This is the back of a toy robot's head. It holds a loudspeaker and half of a carrying handle. Datum: head centre, y rearward, z up; mm.

- Front shell: seam y 0, ±75.5 wide, +64.5/−62 high. Rebates round (±38, 50) and (±47, −48), 1.2 under the skin, 2.2 deep. Bosses end at y −13, (±38, 49), (±40, −42); 2.6 screws.
- Speaker: 40 across, rim seat y 50; its strap's 2.3 screws at (±26, 0), face y 43.5. Two 1.2 wires pass (0, −28).
- Handle legs: radius 68 to 72.6 about (0, 14.3), 46° to 63° from upright, 10 deep; 3.8 eyes at (±59.5, 43.5). Lift: 35 N on this shell.
- Ear caps: 40.8 across, flange x 71.4 to 73.
- Torso shelf: 2 thick, z −65, hole 50.3 × 36.3; wires pass inside.
- Forehead pad: flange reaches y 2.5, 3.9 under the skin.

60,000 a year.

I mould it in ABS, 2.4 thick and parted at the seam. Ear openings, handle sockets and neck are then half-shapes that draw straight out.

Each handle eye sits on a 3.6 peg that grows from the socket's wall. It carries 17.5 N at 5.1 mm from its root, where draft has made it 3.8: 17.5 × 5.1 / 5.3 = 17 MPa, which ABS bears.

The speaker's rim lies on a ledge inside a low wall, round a 37 opening. Nineteen holes of 2.6 let the sound out, too small for a child's finger. Two bosses take the strap, and a slotted rib below pinches the wires so that they cannot rattle.

Screws enter from behind through four deep wells, so the face stays clean. Tongues 1 mm thick locate the seam. The half neck has a flange above and below the torso's shelf, and two braced ledges carry the rear of the forehead pad.

The model, in FreeCAD:

```python
"""Head rear."""

import math
import FreeCAD as App
import Part
from FreeCAD import Vector

WALL = 2.4  # shells
SKIN = 1.6  # the neck's flanges
RIB = 1.3
DRAFT = 0.6
PLAY = 0.15
LIP, LIP_HIGH = 1, 2  # the tongue in each seam
FAR = 70  # a feature that runs on until it meets the shell
CLEAR = 2.9
WELL = 5.4
SEAT = 2
SMALL_BOSS = 4.8
SMALL_PILOT = 1.85
JOINT_Y = -13  # where the rear shells' screw wells meet the front shells' bosses
CLIP, CLIP_SLOT, CLIP_PITCH = 8, (1.1, 4), 2.8  # a rib whose two slots pinch a pair of 1.2 wires
HEAD_Z = 147
HEAD = (75.5, 55.5, 64.5, 62, 2.4, 2.5)
EAR_X, EAR_ROOT_X, EAR_R, EAR_FLARE = 77.8, 58, 22.3, (0.27, 0.95)  # the cone widens by so much a millimetre, in y and z
EAR_CAP_R = 20.4
EAR_FLANGE_X = 71.4
EAR_SHELF_R = 19
SOCKET_ARC, SOCKET_TOP, SOCKET_HALF, SOCKET_CROWN = (-5, 14.5, 78.6), 50.3, 14.5, 1  # where the handle enters: centre x, z and radius
SOCKET_PAD = [(56, 45.3), (68.4, 45.3), (70.8, 38.5), (71.4, 30), (56, 30)]
SOCKET_PAD_HALF, SOCKET_SHOULDER = 7, 56.4  # the shoulder is where its top slopes back to the head
PAD_FLANGE, PAD_BACK, PAD_RIB_X, PAD_LEDGE = 2.5, 3.9, 8, 4.5
NECK, NECK_BORE, NECK_FLANGE, NECK_Z = (25, 18), (23, 16), (28.5, 21.5), 82  # half axes, and the groove's height above the floor, where HEAD_Z is that of the head's centre
HEAD_SCREWS = [(s * x, z) for s in (1, -1) for x, z in ((38, 49), (40, -42))]
HEAD_LIPS = [(38, 50, 20, 30), (47, -48, 34, 26)]  # where the seam has its tongue: x, z, width and height
SPEAKER_Y = 50
SPEAKER_OPEN = 37
SPEAKER_SCREW_X = 26
CLAMP_Y = 43.5
CLIP_Y, CLIP_Z = 38, -28  # the clip for the speaker's wires
GRILLE_HOLE, GRILLE = 2.6, [(0, 1), (7, 6), (14, 12)]  # radius and count
SPEAKER_D = 40  # outside diameter
BAND_Z, BAND_R, BAND_HALF, BAND_RIDGE, BAND_ANGLES = 14.3, (68, 72), 10, (0.6, 3.5), (46, 63)
HANDLE_EYE = (59.5, 43.5)
HANDLE_PEG = 3.6
SHELF = 2
SIDES = (1, -1)  # left, right
AHEAD = Vector(0, -1, 0)
BEHIND = Vector(0, 1, 0)
UP = Vector(0, 0, 1)


def lean(length, draft=DRAFT):
    return length * math.tan(math.radians(draft))


def pillar(at, way, length, d, draft=DRAFT):
    """A boss or a hole, d across at its start and widening by its draft."""
    if draft:
        return Part.makeCone(d / 2, d / 2 + lean(length, draft), length, Vector(at), way)
    return Part.makeCylinder(d / 2, length, Vector(at), way)


def web(at, way, length, wide, high, draft=DRAFT):
    """A rib or a slot that runs ahead or behind, wide (along x) by high at its start and growing by its draft."""
    more = lean(length, draft)
    x, z = wide / 2, high / 2
    wedge = Part.makeWedge(-x, 0, -z, -z - more, -x - more, x, length, z, z + more, x + more)
    wedge.Placement = App.Placement(Vector(at), App.Rotation(UP, 0 if way.y > 0 else 180))
    return wedge


def closed(points):
    return Part.makePolygon([*points, points[0]])


def tapered(points, way, draft):
    """A convex polygon extruded along way, with its sides leaning inward."""
    end = []
    for before, at, after in zip(points[-1:] + points[:-1], points, points[1:] + points[:1]):
        u, v = (at - before).normalize(), (after - at).normalize()
        end.append(at + way + (v - u) * (lean(way.Length, draft) / u.cross(v).Length))
    return Part.makeLoft([closed(points), closed(end)], True, True)


def quarter(half, high, full, steps=10, last=88):
    """Points on a superellipse, from its widest line to just short of its pole."""
    turns = [math.radians(last * k / steps) for k in range(steps + 1)]
    reach = [(math.cos(t) ** full + math.sin(t) ** full) ** (-1 / full) for t in turns]
    return [(half * r * math.cos(t), high * r * math.sin(t)) for r, t in zip(reach, turns)]


def oval_line(size, grow):
    half, _, up, down, full_up, full_down = size
    return [(r, -z) for r, z in quarter(half + grow, down + grow, full_down)[:0:-1]] + quarter(half + grow, up + grow, full_up)


def oval_profile(size, grow):
    line = [Vector(r, 0, z) for r, z in oval_line(size, grow)]
    curve = Part.BSplineCurve()
    curve.interpolate(line)
    rest = Part.makePolygon([line[-1], Vector(0, 0, line[-1].z), Vector(0, 0, line[0].z), line[0]])
    return Part.Face(Part.Wire([curve.toShape(), *rest.Edges]))


def loop(half, deep, z, count=20):
    """A level ellipse as a closed smooth line that starts on the plane of symmetry, along +x."""
    turn = 2 * math.pi / count
    out = 3 / (2 + math.cos(turn))  # the poles lie this much farther out than the line's points
    start = Vector(0, deep, z)
    step = Vector(out * half * math.sin(turn) / 3, 0, 0)
    ring = [Vector(out * half * math.sin(k * turn), out * deep * math.cos(k * turn), z) for k in range(1, count)]
    curve = Part.BSplineCurve()
    curve.buildFromPolesMultsKnots(
        [start, start + step, *ring, start - step, start],
        [4] + [1] * (count - 1) + [4],
        [float(k) for k in range(count + 1)],
        False,
        3,
    )
    return Part.Wire([curve.toShape()])


def oval(size, grow=0):
    """The smooth body of the head, made larger all round by grow."""
    ratio = (size[1] + grow) / (size[0] + grow)
    return Part.makeLoft([loop(r, ratio * r, z) for r, z in oval_line(size, grow)], True, False, False, 8)


def top_of_head(x, y, grow=0):
    """The height of the head over x and y."""
    half, deep, up, _, full, _ = HEAD
    return (up + grow) * (1 - math.hypot(x / (half + grow), y / (deep + grow)) ** full) ** (1 / full)


def both_sides(shape):
    return [shape, shape.mirror(Vector(0, 0, 0), Vector(1, 0, 0))]


def front_half(shape):
    return shape.common(Part.makeBox(4 * FAR, 2 * FAR, 4 * FAR, Vector(-2 * FAR, -2 * FAR, -2 * FAR)))


def tongue(size, zones):
    """The tongue of a seam: between two depths in the wall, within zones of (x, z, wide, high) on each side."""
    outer, inner = (oval_profile(size, -depth).extrude(AHEAD * LIP_HIGH) for depth in (WALL - LIP - 0.1, WALL - 0.1))
    strip = outer.cut(inner)
    parts = []
    for x, z, wide, high in zones:
        zone = Part.makeBox(wide, 2 * FAR, high, Vector(x - wide / 2, -FAR, z - high / 2))
        parts += both_sides(strip.common(zone))
    return parts


def within(body, features):
    """Bosses and ribs, ended inside a shell's wall."""
    return [solid for feature in features for solid in feature.common(body).Solids]


def well_posts(places, y=JOINT_Y):
    return [pillar((x, y, z), BEHIND, FAR, WELL + 2 * RIB) for x, z in places]


def ties(places, y, way):
    """A rib from each screw post outward to the wall."""
    return [
        web((0, y, math.hypot(x, z) + 10), way, FAR, 1.2, 20).rotated(Vector(0, 0, 0), BEHIND, math.degrees(math.atan2(x, z)))
        for x, z in places
    ]


def well_holes(places, y=JOINT_Y, deep=FAR):
    return [hole for x, z in places for hole in (pillar((x, y + SEAT, z), BEHIND, deep, WELL), pillar((x, y - 1, z), BEHIND, SEAT + 2, CLEAR, 0))]


def seat(at, way, deep, d, draft=0):
    """A hole with its lead-in."""
    return [pillar(at, way, deep, d, draft), pillar(Vector(at) - way * 0.2, way, 0.7, d + 0.9, -40)]


def pilot(at, way, deep, d):
    """The hole for a thread-forming screw."""
    return seat(at, way, deep, d, -DRAFT * (deep > 3 * d))


def wire_clip(at, way, length):
    """A rib with two slots in its end, which pinch a pair of wires."""
    slots = [
        web(Vector(at) + way * CLIP_SLOT[1] + Vector(s * CLIP_PITCH / 2, 0, 0), way * -1, 2 * CLIP_SLOT[1], CLIP_SLOT[0], 4, 1)
        for s in SIDES
    ]
    return web(at, way, length, CLIP, RIB).cut(slots)


def ear_cone(grow):
    """The cone that carries the left ear cap."""
    rings = []
    for x in (EAR_ROOT_X, EAR_X + grow):
        deep, high = (EAR_R + flare * (EAR_X - x) + grow * math.hypot(1, flare) for flare in EAR_FLARE)
        ring = Part.Ellipse(Vector(x, 0, high + 0.01), Vector(x, -deep, 0), Vector(x, 0, 0))
        rings.append(Part.Wire([ring.toShape()]))
    return Part.makeLoft(rings, True, True)


def handle_socket(grow):
    """The left blister that takes the handle's leg, from the seam forward."""
    cx, cz, radius = SOCKET_ARC
    top, half = SOCKET_TOP + grow, SOCKET_HALF + grow
    crown = pillar((cx, 0, cz), AHEAD, half, 2 * (radius + grow), -math.degrees(math.atan(SOCKET_CROWN / SOCKET_HALF)))
    shoulder = SOCKET_SHOULDER - grow * math.tan(math.radians(22.5))
    outline = [(shoulder, top), (shoulder - top + cz, cz), (EAR_X + 2, cz), (EAR_X + 2, top)]
    return crown.common(tapered([Vector(x, 0, z) for x, z in outline], AHEAD * half, 1))


def socket_pad():
    return tapered([Vector(x, 0, z) for x, z in SOCKET_PAD[::-1]], AHEAD * SOCKET_PAD_HALF, 3)


def neck_ring(size, z0, z1):
    """A length of the oval neck, which can't turn in the torso; heights are from the middle of its groove."""
    ring = Part.Ellipse(Vector(0, 0, NECK_Z - HEAD_Z + z0), size[0], size[1])
    return Part.Face(Part.Wire([ring.toShape()])).extrude(UP * (z1 - z0))


def head_body(grow=0):
    """The front half of the head as a solid, with its ear cones and handle sockets."""
    body = front_half(oval(HEAD, grow).fuse(both_sides(ear_cone(grow))))
    return body.fuse(both_sides(handle_socket(grow))).removeSplitter()


def head_openings():
    """What the two head shells leave open along their seam: ear caps, handle legs and the neck's bore."""
    ear = pillar((EAR_FLANGE_X + 2, 0, 0), Vector(1, 0, 0), 8, 2 * (EAR_CAP_R + PLAY), 0)
    return [*both_sides(ear), *both_sides(handle_band(PLAY)), neck_ring(NECK_BORE, -6, 14)]


def neck():
    """The torso's shelf lies between its two flanges."""
    flanges = [s * (SHELF / 2 + PLAY + SKIN / 2) for s in SIDES]
    drafted = [
        neck_ring(NECK_FLANGE, z - SKIN, z + SKIN).common(web((0, 1, NECK_Z - HEAD_Z + z), AHEAD, NECK_FLANGE[1] + 2, FAR, SKIN, -DRAFT))
        for z in flanges
    ]
    return [neck_ring(NECK, flanges[1], 9), *drafted]


def head_shell():
    """What the front and the rear shell have in common."""
    shell = front_half(head_body().fuse([*both_sides(socket_pad()), *neck()]))
    shell = shell.cut(head_body(-WALL)).removeSplitter()
    # behind the ear cap's flange
    shelf = ear_cone(-WALL / 2).common(web((EAR_FLANGE_X - 0.3 - RIB / 2, 0, 0), AHEAD, 30, RIB, FAR))
    shelf = shelf.cut(pillar((0, 0, 0), Vector(1, 0, 0), EAR_X, 2 * EAR_SHELF_R, 0))
    shell = shell.fuse(both_sides(shelf)).removeSplitter()
    shell = shell.cut(head_openings())
    pegs = [pillar((s * HANDLE_EYE[0], -4, HANDLE_EYE[1]), AHEAD, SOCKET_HALF - 4 - WALL / 2, HANDLE_PEG) for s in SIDES]
    return shell.fuse(pegs).removeSplitter()


def pad_ledges(edge, way):
    """Two ledges that carry the edge of the forehead pad's flange, each braced to the roof beside it."""
    top = top_of_head(PAD_RIB_X + RIB / 2, edge, -PAD_BACK) - 0.1
    ledges = [web((s * PAD_RIB_X, edge - 4 * way.y, top - PAD_LEDGE / 2), way, FAR / 2, RIB, PAD_LEDGE) for s in SIDES]
    return ledges + [web((s * PAD_RIB_X, edge + 0.6 * way.y, top + 1), way, FAR / 2, RIB - 0.1, PAD_LEDGE) for s in SIDES]


def swung(points, z, start, stop):
    """A section of (radius, y) revolved about a line along y at height z, between two angles from the upright. Its ends have draft."""
    centre = Vector(0, 0, z)
    section = Part.Face(closed([Vector(0, y, z + r) for r, y in points]))
    ring = section.rotated(centre, BEHIND, start - 3).revolve(centre, BEHIND, stop - start + 6)
    apex = Vector(0, 1, z)
    sector = [apex]
    for turn in (stop, start):
        angle = math.radians(turn)
        sector.append(apex + Vector(math.sin(angle), 0, math.cos(angle)) * (2 * FAR))
    return ring.common(tapered(sector, AHEAD * 16, 2))


def handle_band(grow=0):
    """The front half of the left leg, from the grip down into the head."""
    (inner, outer), (ridge, ridge_half), half = (BAND_R[0] - grow, BAND_R[1] + grow), BAND_RIDGE, BAND_HALF + grow
    section = [(inner, 0), (inner + 0.2, -half), (outer - 0.6, -half), (outer - 0.1, -ridge_half - 0.5), (outer + ridge - 0.1, -ridge_half), (outer + ridge, 0)]
    return swung(section, BAND_Z, BAND_ANGLES[0], BAND_ANGLES[1] + 4 * grow)


rear = head_shell().rotated(Vector(0, 0, 0), UP, 180)
rear = rear.fuse(tongue(HEAD, HEAD_LIPS)).removeSplitter()
clamp_bosses = [(s * SPEAKER_SCREW_X, CLAMP_Y, 0) for s in SIDES]

# the speaker's rim lies on it, inside a low wall
ledge = pillar((0, SPEAKER_Y - 2, 0), BEHIND, 10, SPEAKER_D + 2 * (PLAY + 1))
ledge = ledge.cut(pillar((0, SPEAKER_Y, 0), AHEAD, 3, SPEAKER_D + 2 * PLAY))
ledge = ledge.cut(pillar((0, SPEAKER_Y - 1, 0), BEHIND, 10, SPEAKER_OPEN, -1))

core = oval(HEAD, -WALL / 2)
rear = rear.fuse(within(core, [*well_posts(HEAD_SCREWS), *ties(HEAD_SCREWS, 4, BEHIND), *pad_ledges(PAD_FLANGE, BEHIND)])).removeSplitter()
rear = rear.fuse(within(core, [ledge, wire_clip((0, CLIP_Y, CLIP_Z), BEHIND, 20), *(pillar(at, BEHIND, 20, SMALL_BOSS) for at in clamp_bosses)])).removeSplitter()
rear = rear.cut(well_holes(HEAD_SCREWS))
rear = rear.cut([hole for at in clamp_bosses for hole in pilot(at, BEHIND, 6, SMALL_PILOT)])

grille = []
for radius, count in GRILLE:
    for k in range(count):
        angle = 2 * math.pi * k / count
        at = (radius * math.cos(angle), SPEAKER_Y, radius * math.sin(angle))
        grille.append(pillar(at, BEHIND, FAR - SPEAKER_Y, GRILLE_HOLE, 0))
rear = rear.cut(grille)

result = rear.removeSplitter()
Part.show(result)
```
